Lithium cells in the side of a robot's base keep its position counters alive when the power is off. The cells and their board sit wholly inside a pocket, which needs a lid.

- Pocket opening: 190 × 92 mm, corners 12 mm, centred in a machined iron face of 250 × 138 mm.
- The face can be tapped anywhere outside the opening.
- A flat rubber gasket goes between, 1.2 mm thick when squeezed.
- It must keep out dust and wash-down jets (IP65), and survive a knock from a boot or a pallet.
- It comes off every few years to change the cells, with a hexagon key.
- Yearly need: 200.

The lid has to press its gasket evenly and take a knock, so it is a flat plate stiff enough not to bow between its screws. It is 4 mm mild steel; at 2 mm it would bend eight times as far under the same load.

At 240 × 136 mm it stays inside the iron face. Six M6 screws stand at ±108 and 0 along the length and ±57 across. That puts their centres 11 to 13 mm outside the opening, with room for the gasket on both sides of each screw, and no more than 114 mm apart.

The plate and its 6.6 mm holes are laser-cut in one go, with no bends or threads. The corners are rounded to 8 mm. Tumbling takes off the burrs that would cut the gasket, and powder coat protects the steel.

The model, in CadQuery:

```python
"""Battery cover. The sizes and helpers also serve other parts of the robot; only the cover is built here."""

import cadquery as cq


def grid(xs, ys):
    return [(x, y) for x in xs for y in ys]


CLEARANCE = {3: 3.4, 4: 4.5, 6: 6.6, 8: 9, 10: 11, 12: 13.5, 16: 17.5, 20: 22}
PANEL = 4
BATTERY_COVER, BATTERY_SCREWS = (240, 136), (6, grid((-108, 0, 108), (-57, 57)))

size, spots = BATTERY_SCREWS

result = (
    cq.Workplane("XY")
    .rect(*BATTERY_COVER)
    .extrude(PANEL)
    .edges("|Z")
    .fillet(8)
    .faces(">Z")
    .workplane(origin=(0, 0, PANEL))
    .pushPoints(spots)
    .hole(CLEARANCE[size])
)
```
